A small robot figure turns at the waist on a ball bearing, and the 18 sheaths that work its joints, fifteen of 1.0 mm and three of 1.4, have to pass up through the middle of that bearing and slide a little. The shaft needed here is fixed in a reamed 7.94 mm bore in a printed nylon arm 4.3 mm thick, goes in from below, and carries the bearing's inner ring, 8 mm bore and 3.5 wide, directly on top of the arm. If the lift stalls against a held figure the bearing pushes sideways with about 80 N; 20 a year are needed.

Everything depends on the hole through the middle. I bore the shaft to 6.4 mm, which the sheaths fill by half, so they can still slide past one another. Outside it is 7.99 mm, an easy fit in the bearing and 0.05 tight in the nylon.

That leaves a wall of 0.8 mm. The 80 N acts 1.75 mm above the arm and bends the tube with 140 N mm, which makes only about 5 MPa. Printed nylon this thin would not stay round in a bearing, so the part is turned from brass, which also cuts cleanly at this wall.

The length above the flange is 7.8 mm, arm plus bearing, so the end lies flush with the ring. A flange 9.2 mm across and 0.7 thick stops against the arm's underside and sets the height. The upper edge has a 0.3 mm chamfer to start the press fit. Square mouths on the hole would scrape the sheaths that slide and bend over them, so both are rounded to 0.3 mm and left smooth; at the top that still leaves a flat of 0.2 mm beside the chamfer.

The model, in CadQuery:

```python
"""Turn journal."""

import cadquery as cq

LEAD_IN = 0.3
JOURNAL_D, JOURNAL_BORE, FLANGE_D, FLANGE_T = 7.99, 6.4, 9.2, 0.7
TURN_JOURNAL_L = 7.8
MOUTH_R = 0.3  # at both ends of the bore, left smooth for the sheaths that slide over it

length = TURN_JOURNAL_L

radius, bore = JOURNAL_D / 2, JOURNAL_BORE / 2
result = (
    cq.Workplane("XZ")
    .polyline([
        (bore, -FLANGE_T),
        (FLANGE_D / 2, -FLANGE_T),
        (FLANGE_D / 2, 0),
        (radius, 0),
        (radius, length - LEAD_IN),
        (radius - LEAD_IN, length),
        (bore, length),
    ])
    .close()
    .revolve(360, (0, 0, 0), (0, 1, 0))
    .edges(cq.selectors.RadiusNthSelector(0))
    .fillet(MOUTH_R)
)
```
